- Job: carries the force of a sprung screw drive to two links that turn an exoskeleton's joint.
- Datum: where the screw's axis (y, toward the motor) crosses the link pins' axis (z, away from the rail).
- Links: one on each side at z ±13, eyes of 8 mm radius, held by M6 shoulder screws.
- Spring: 34 mm outside, seated at y = 12.5. At 2.45 kN the screw's nut, 19 mm across, lands there too.
- The 7 mm screw passes right through.
- Rail carriage: top at z = -21, M3 threads at x ±7.5, y 20.5 and 36.5.
- The nut's own carrier stands beyond the foot, from y = 45, and comes to y = 41.5 as the nut lands.
- Two tie bolts, M4 with 5 mm shoulders bearing at y = 16, at (x, z) = (-13.8, 15.4) and (13.8, -15.4).
- A magnetic scale is glued to one flank: x = -18 on right legs, 18 on left ones.
- Loads: 2.35 kN along y, 0.43 kN across. Covers leave z up to 23.
- 360 a year, six in each machine.

Spring, links and carriage all meet here, so I keep the force in one solid piece of milled 7075 with no joints in its path.

An upright plate, 36 mm wide and 7 mm thick, faces the spring. A cup 34.4 mm across and 3.5 mm deep centres the coil and leaves a 3.5 mm floor, backed by the nose. The same floor stops the nut.

The nose is 22 mm wide and 26 high, so the links lie against its two faces, and it puts their pins on the screw's own axis. The main force therefore doesn't tip the slider; only the 0.43 kN across loads the rail sideways. That force acts 28.5 mm short of the carriage's middle and 27 mm above its ball tracks, so it also twists the carriage by 12 N m and rolls it by 12 N m. A long size 9 carriage takes about 19 N m each way and 4 kN at rest, and 12/19 + 12/19 + 0.43/4 = 1.37, so as drawn the slider overloads its carriage by over a third. The full load needs a size 12 rail, whose long carriage takes about 36 N m each way but stands 3 mm higher, so the screw's axis and the covers must rise with it. Until then the controller must keep the force across to 0.3 kN, which brings the sum to 0.96. The plate starts at y = 9, which clears the link eyes by 1 mm. A 12 mm bore lets the screw through and leaves 7 mm of M6 thread above and below it.

A foot 25 mm long and 3.5 thick reaches out under the spring to the carriage, with countersunk screws so that nothing stands up into the coil.

The model, in OpenSCAD:

```openscad
// Output slider.

$fn = 96;
eps = 0.01;

AXIS_Z = 36;
LINK_EYE = 16;
NOSE = 13;  // half the height of the slider's nose, between the two links
FLOOR = 5;
CARRIAGE_H = 10;
CARRIAGE_PITCH = [15, 16];
CARRIAGE_MIDDLE = 12.5;  // from the plate's face
FOOT_Z = FLOOR + CARRIAGE_H - AXIS_Z;
FOOT_T = 3.5;
FOOT_L = 25;
FOOT_W = 24;
CAGE_W = 36;
CAGE_H = 40;
PLATE_T = 7;
SPRING_OD = 34;
CUP_D = SPRING_OD + 0.4;
SLIDER_CUP = 3.5;
SCREW_WAY = 12;
SLIDER_FACE = 16;  // this and NEAR_SEAT are measured from the slider's link pins
NEAR_SEAT = SLIDER_FACE - SLIDER_CUP;
TIE_HOLES = [[-13.8, 15.4], [13.8, -15.4]];
CLEARANCE = 3.4;  // for M3
SINK = 2.24;  // ISO 10642 head across, in diameters

// Extrudes a sketch in (x, z) from start to end along y.
module pad_y(start, end) {
    translate([0, end, 0])
        rotate([90, 0, 0])
            linear_extrude(end - start)
                children();
}

module corner(x, z, r) {
    translate([x, z]) circle(r);
}

// A hole down through the foot, with a 90 degree countersink on its top.
module sunk_hole(size, top, bottom) {
    mouth = SINK * size;
    depth = (mouth - CLEARANCE) / 2;
    translate([0, 0, bottom - eps])
        cylinder(h = top - bottom + 2 * eps, d = CLEARANCE);
    translate([0, 0, top - depth])
        cylinder(h = depth + eps, r1 = CLEARANCE / 2, r2 = mouth / 2 + eps);
}

// An upright plate that ends at y = face, with a foot beyond it for a carriage.
module carriage_plate(face) {
    w = CAGE_W / 2;
    top = CAGE_H / 2;
    difference() {
        union() {
            pad_y(face - PLATE_T, face)
                hull()
                    for (side = [-1, 1]) {
                        corner(side * (w - 3), FOOT_Z + 3, 3);
                        corner(side * (w - 5), top - 5, 5);
                    }
            translate([-FOOT_W / 2, face - 1, FOOT_Z])
                cube([FOOT_W, FOOT_L + 1, FOOT_T]);
        }
        for (x = [-1, 1], y = [-1, 1])
            translate([x * CARRIAGE_PITCH[0] / 2, face + CARRIAGE_MIDDLE + y * CARRIAGE_PITCH[1] / 2, 0])
                sunk_hole(3, FOOT_Z + FOOT_T, FOOT_Z);
    }
}

module slider() {
    difference() {
        union() {
            carriage_plate(SLIDER_FACE);
            pad_y(-LINK_EYE / 2, SLIDER_FACE - PLATE_T + 1)
                offset(r = 2)
                    square([22 - 4, 2 * NOSE - 4], center = true);
        }
        pad_y(NEAR_SEAT, SLIDER_FACE + eps)
            circle(d = CUP_D);
        pad_y(-LINK_EYE / 2 - eps, NEAR_SEAT + eps)
            circle(d = SCREW_WAY);
        pad_y(SLIDER_FACE - PLATE_T - eps, SLIDER_FACE + eps)
            for (p = TIE_HOLES)
                translate(p) circle(d = 4);
        translate([0, 0, -NOSE - eps])
            cylinder(h = 2 * (NOSE + eps), d = 6);
    }
}

slider();
```
